- Keeps a drone's battery from sliding out to the rear. A finger opens it, with no tool, often in gloves.
- Datum: z 0 is the underside of the cage's floor; y runs aft.
- The floor is 3 thick, with 3.4 mm holes at y 174 and 184 on the centre line. It has a window 32 wide from y 239.5 to 248.5 and ends at y 254.
- The battery's rear face stops at y 242. Its bottom slides on the floor's top, and it must click in when pushed home. A groove in its bottom, 24 wide and 5 deep, runs from its front to y 222 and passes over screw heads on the floor.
- Load: 32 N aft in a hard landing.
- Below the floor, 32 mm is free.
- Rain, dirt, several battery changes a day; 200 a year.

A single sprung leaf does this without pins or a separate spring. PA12 bends often without cracking, and powder printing needs no tool for 200 a year.

The leaf is 24 mm wide and 3 thick, and lies under the floor on two screws. Its barb rises through the window to 4 mm above the floor, 0.2 mm behind the battery. The barb's back stands 0.3 mm from the window's edge, so the floor helps only if the screws slip. Until then the leaf carries the 32 N, a pull of 32 / (24 × 3) = 0.4 MPa. They act at least 4.5 mm above its middle, and these 144 N mm bend it with 144 / 36 = 4 MPa. PA12 bears both easily, but the bending would draw the barb down by 144 × 55² / (2 × 1700 × 54) = 2.4 of its 4 mm. Friction on the battery has to stop that, with a coefficient of at least 1.5 × 4.5 / 55 = 0.12. Dry plastic gives 0.2 or more, but wet and muddy it may give less: pull a battery aft with 32 N on a wet, dirty catch before the first batch. If the barb creeps down, make the leaf 4 mm thick.

To open, the barb must drop 4 mm. Over the 55 mm from the last screw that strains the leaf by 1.5 × 3 × 4 / 55² = 0.6 %, and takes about 7 N. The barb's top slopes down toward the rear, so a battery pushed in presses it down and it snaps up behind. The leaf runs on past the floor's end to y 261, where a thicker lip gives a gloved finger something to pull.

The model, in OpenSCAD:

```openscad
// Battery catch. A leaf under the cage, z = 0 on the cage's underside. Its barb rises
// behind the battery through a window in the floor, whose edge stops it if the screws slip.

$fn = 96;
eps = 0.01;

CLEAR = 3.4;
PLATE = 3;
BATTERY_Y = [40, 242];
CATCH_Y = [168, 256];
CATCH_W = 24;
CATCH_T = 3;
CATCH_BARB = 4;
CATCH_SCREWS = [174, 184];
BARB_Y = [BATTERY_Y[1] + 0.2, BATTERY_Y[1] + 6.2];
TIP_R = 1;

y0 = CATCH_Y[0];
y1 = CATCH_Y[1];
face = BARB_Y[0];
back = BARB_Y[1];
top = PLATE + CATCH_BARB;

function arc(centre, r, from, to, steps = 24) =
    [for (i = [0:steps])
        let (a = from + (to - from) * i / steps)
        centre + r * [cos(a), sin(a)]];

// Side view of the leaf and its barb, as (y, z)
module profile() {
    polygon(concat(
        [[y0, 0], [y0, -CATCH_T], [y1, -CATCH_T], [y1 + 5, -CATCH_T - 2]],
        arc([y1 + 5 - TIP_R, -TIP_R], TIP_R, 0, 90),
        [[back, 0], [back, PLATE], [face + 1.5, top], [face, top], [face, 0]]
    ));
}

module holes() {
    for (y = CATCH_SCREWS)
        translate([0, y, -CATCH_T - eps])
            cylinder(d = CLEAR, h = CATCH_T + 2 * eps);
}

difference() {
    rotate([90, 0, 90])
        linear_extrude(height = CATCH_W, center = true)
            profile();
    holes();
}
```
